This part closes the front of a small aerial camera's housing and keeps dust off the electronics. It is taken off whenever the camera module is changed.

Datum: centre of the housing's open front edge; depth counts into the housing.

- Housing: 44 mm wide and 52 high outside, with 2 mm walls and 0.8 mm chamfers on its long edges.
- Camera module: 33 mm square, its front face level with the open edge. Four M2 screws in 2.3 mm holes hold it to the housing's back wall.
- Lens barrel: 27 mm across, 12 mm long, on the centre.
- M2 threads in the module on a 28 mm square. The same 8 mm screws also hold a lens hood with a 2 mm floor, and need 4 mm of thread.
- Load: the hood and a 20 g filter, at 3 g.
- It must line up with the housing without adjustment.
- 50 a year.

Four screws clamp this cover between the hood and the module, so it only has to be flat, light and well placed. It is a 2 mm plate printed in PA12. With the hood's 2 mm floor, the 8 mm screws still have 4 mm of thread.

The screws have 0.15 mm play a side in their 2.3 mm holes, and so place the plate on the module. The module has as much play on its own screws, so the plate's edges can stand 0.3 mm off the housing's, without any adjustment. A lip on its back enters the opening by 2 mm, with 0.3 mm play a side. It is no tighter than the screws, but guides the plate on and stops it there if the module sits askew. The lip is 1.5 mm thick and passes the module with 1.7 mm to spare at its sides. It also covers the seam against dust.

The lens passes through a 27.6 mm hole, 0.3 mm clear all round. The outline and its 0.8 mm chamfers continue those of the housing.

The model, in build123d:

```python
"""Camera front, built about the camera's middle: the housing's open edge lies at x = -30, and x runs into the housing."""

from build123d import *

M2_CLEAR = 2.3
PLAY = 0.3
CAMERA = (64, 44, 52)
CAMERA_WALL = 2
LENS_D = 27
MODULE_PITCH = 28
CASE_EDGE = 0.8


def square(pitch, x=0, y=0):
    return [(x + a * pitch / 2, y + b * pitch / 2) for a in (1, -1) for b in (1, -1)]


def rod(d, z0, z1, places=((0, 0),), on=Plane.XY):
    """Cylinders between two heights over a plane: bosses when added, holes when subtracted."""
    return [Solid.make_cylinder(d / 2, z1 - z0, Plane(on.from_local_coords((x, y, z0)), on.x_dir, on.z_dir)) for x, y in places]


def slab(x, y, z):
    """A box between two values on each axis."""
    return Solid.make_box(*(abs(b - a) for a, b in (x, y, z)), Plane(origin=(min(x), min(y), min(z))))


def cut(shapes):
    add(shapes, mode=Mode.SUBTRACT)


(l, w, h), t = (size / 2 for size in CAMERA), CAMERA_WALL
with BuildPart() as part:
    add(slab((-l, t - l), (-w, w), (-h, h)))
    chamfer(part.edges().filter_by(Axis.X), CASE_EDGE)
    lip = w - t - PLAY, h - t - PLAY  # guides it into the housing; the screws place it
    add(slab((t - l, t + 2 - l), (-lip[0], lip[0]), (-lip[1], lip[1])) - slab((-l, l), (1.5 - lip[0], lip[0] - 1.5), (1.5 - lip[1], lip[1] - 1.5)))
    cut(rod(LENS_D + 2 * PLAY, -l, t - l, on=Plane.YZ) + rod(M2_CLEAR, -l, t - l, square(MODULE_PITCH), Plane.YZ))

result = part.part
```
